Each folding propeller blade of a survey drone swings on one of these, and a ninth per aircraft is the pivot of the battery latch, which makes 180,000 a year. Measured from the aluminium hub's face, the hub has a 6 mm bored seat 2 mm deep and below it an M4 thread from 2.9 to 8 mm deep; above the face come a plastic washer of 1.6 mm, the blade's 4.5 mm eye with a 6.1 mm bore, another washer, a wave spring and, up to 10.6 mm, a 2.28 mm strap with a 6 mm hole that ties it to its neighbour. At 4,750 rpm a blade of about 29 g, with its centre of mass 115 mm from the shaft, pulls sideways with some 830 N, the blade must still turn freely after tightening, and everything is out in the rain.

If tightening squeezed the stack, the blade would jam. So this is a shoulder bolt: the shoulder lands on the floor of the hub's seat and fixes the height at 10.6 mm, whatever the torque.

The shoulder is 5.97 mm thick and 12.6 mm long, 2 mm of it inside the seat. It is therefore held by the hub at one end and the strap at the other, and the M4 thread only clamps. With 830 N on the eye, 4.85 mm from the seat's middle and 5.6 mm from the strap's, bending is 2.2 N m, or 103 MPa in the shoulder. Without the strap it would be 193 MPa, and the thread would share it.

The 9.8 mm head, 2.4 mm high, covers the strap's hole and has a 3 mm hex socket. At this volume I cold head it from 304 stainless wire and roll the thread, which wastes little metal and needs no coating.

The model, in build123d:

```python
"""Blade bolt. z = 0 is the underside of its head; the hub's face lies at z = -10.6."""

import math
from build123d import *

CUT = Mode.SUBTRACT
BOLT_D = 6
BOLT_PILOT = 2
BOLT_GRIP = 10.6


def turning(corners):
    """For each corner, counter-clockwise: its place, its radius and the directions into it and out of it."""
    if sum(a[0] * b[1] - a[1] * b[0] for a, b in zip(corners, [*corners[1:], corners[0]])) < 0:
        corners = corners[::-1]
    points = [Vector(c[0], c[1]) for c in corners]
    return [(p, c[2] if len(c) > 2 else 0, (p - points[k - 1]).normalized(), (points[(k + 1) % len(points)] - p).normalized())
            for k, (p, c) in enumerate(zip(points, corners))]


def outline(corners, plane=Plane.XY):
    """A sketch through corners (u, v) or (u, v, radius)."""
    arcs = []
    for p, radius, a, b in turning(corners):
        half = math.acos(max(-1, min(1, a.dot(b)))) / 2
        reach = radius * math.tan(half)
        arcs.append((p - a * reach, p + (b - a).normalized() * radius * (1 / math.cos(half) - 1), p + b * reach) if reach > 1e-6 else (p, p, p))
    edges = []
    for (start, middle, end), (following, _, _) in zip(arcs, [*arcs[1:], arcs[0]]):
        if (end - start).length > 1e-6:
            edges.append(Edge.make_three_point_arc(start, middle, end))
        if (following - end).length > 1e-6:
            edges.append(Edge.make_line(end, following))
    return Face(Wire(edges)).transform_shape(plane.reverse_transform)


def section(points):
    """The half section (radius, z) of a round piece."""
    return outline(points, Plane.XZ)


def shoulder_bolt(diameter, grip, thread):
    """Half section of a headed bolt: a shoulder under z = 0, ending in M4."""
    r, head = diameter / 2, round(diameter / 2 + 1.9, 1)
    return [(0, 2.4), (head - 0.5, 2.4), (head, 1.9), (head, 0), (r, 0), (r, -grip), (2, -grip), (2, 0.4 - grip - thread), (1.6, -grip - thread), (0, -grip - thread)]


BOLT_SHANK = BOLT_GRIP + BOLT_PILOT
BLADE_BOLT = shoulder_bolt(BOLT_D - 0.03, BOLT_SHANK, 6)
BOLT_SOCKET = (3, 1.8)
profile = BLADE_BOLT

with BuildPart() as bolt:
    revolve(section(profile), Axis.Z)
    with BuildSketch(Plane.XY.offset(profile[0][1])):
        RegularPolygon(BOLT_SOCKET[0] / 2, 6, major_radius=False)
    extrude(amount=-BOLT_SOCKET[1], mode=CUT)

result = bolt.part
```
